A mirror swings under a row of nozzles, hung from a shaft by one arm at each end. Design the arm. Origin on the shaft's axis, mirror in viewing position, y to the rear, z up.

- Shaft: 6.35 mm, plain, along x. The arm's angle on it is set at assembly.
- Mirror carrier: M2.5 threads in its end face at (15.4, -56.1) and (23.8, -61.5).
- Beside the shaft there are 7 mm between the plane of that end face and the bearing cheek.
- Two 4 mm stop pins end the swing. Seen from the arm, one touches its rear edge with its centre at (14.5, -12.1), the other its front edge at (-4.3, -18.4).

Carrier and mirror weigh about 76 g. The drive can push against a stop with 0.55 N m. The assembly rides on a fast head, so weight counts. 800 a year, one shape for both ends.

Low weight on a fast head points to aluminium, and the edges that meet the stop pins have to be true. So the arm is milled from 6061-T6, with all edges cut in one go, and anodised black.

The outline is a belt drawn round three circles: 8 mm radius at the shaft and 4.5 mm at each carrier screw. Its straight edges are the stop faces. The pins touch them 16 mm along, where 0.55 N m becomes 0.55 / 0.016 = 34 N, little for an edge 6 mm wide.

It is 6 mm thick, which leaves 1 mm to the cheek. Two carrier screws, 10 mm apart, keep the mirror from turning on its arm; they pass through 2.9 mm holes.

The shaft's hole is 6.4 mm. An M3 set screw comes in from the top of the hub, so the angle can be set against the pins and then locked. The arm is flat and the same on both faces, so it fits either end.

CAD program (OpenSCAD, mm):

```openscad
// Mirror arm.

$fn = 96;

CLEAR = 2.9;  // M2.5
MIRROR_PIVOT = [-22, 995];
MIRROR_Z = 940;
VIEW_ANGLE = 25;
MIRROR = [160, 22, 1.5];
CARRIER = [162, 24, 6];
ARM_T = 6;
CARRIER_SCREWS = [-5, 5];
ARM_R = [8, 4.5];
PIVOT_D = 6.4;
SET_SCREW_D = 3;
eps = 0.01;

// The mirror faces halfway between the view and straight up.
MIRROR_ANGLE = (VIEW_ANGLE + 90) / 2;
NORMAL = [cos(MIRROR_ANGLE), sin(MIRROR_ANGLE)];
ALONG = [sin(MIRROR_ANGLE), -cos(MIRROR_ANGLE)];

// Screw places as [y, z], in the middle of the carrier's thickness.
CARRIER_HOLES = [
    for (v = CARRIER_SCREWS)
        [-MIRROR_PIVOT[0], MIRROR_Z - MIRROR_PIVOT[1]]
            - (MIRROR[2] + CARRIER[2] / 2) * NORMAL
            + v * ALONG
];

// The outline of a belt round wheels [u, v, radius].
module wrap(wheels) {
    hull()
        for (w = wheels)
            translate([w[0], w[1]]) circle(r = w[2]);
}

module profile() {
    difference() {
        wrap([[0, 0, ARM_R[0]], for (p = CARRIER_HOLES) [p[0], p[1], ARM_R[1]]]);
        circle(d = PIVOT_D);
        for (p = CARRIER_HOLES)
            translate(p) circle(d = CLEAR);
    }
}

difference() {
    rotate([90, 0, 90])
        linear_extrude(height = ARM_T, center = true) profile();

    // Set screw, from the top into the pivot bore
    cylinder(d = SET_SCREW_D, h = ARM_R[0] + eps);
}
```
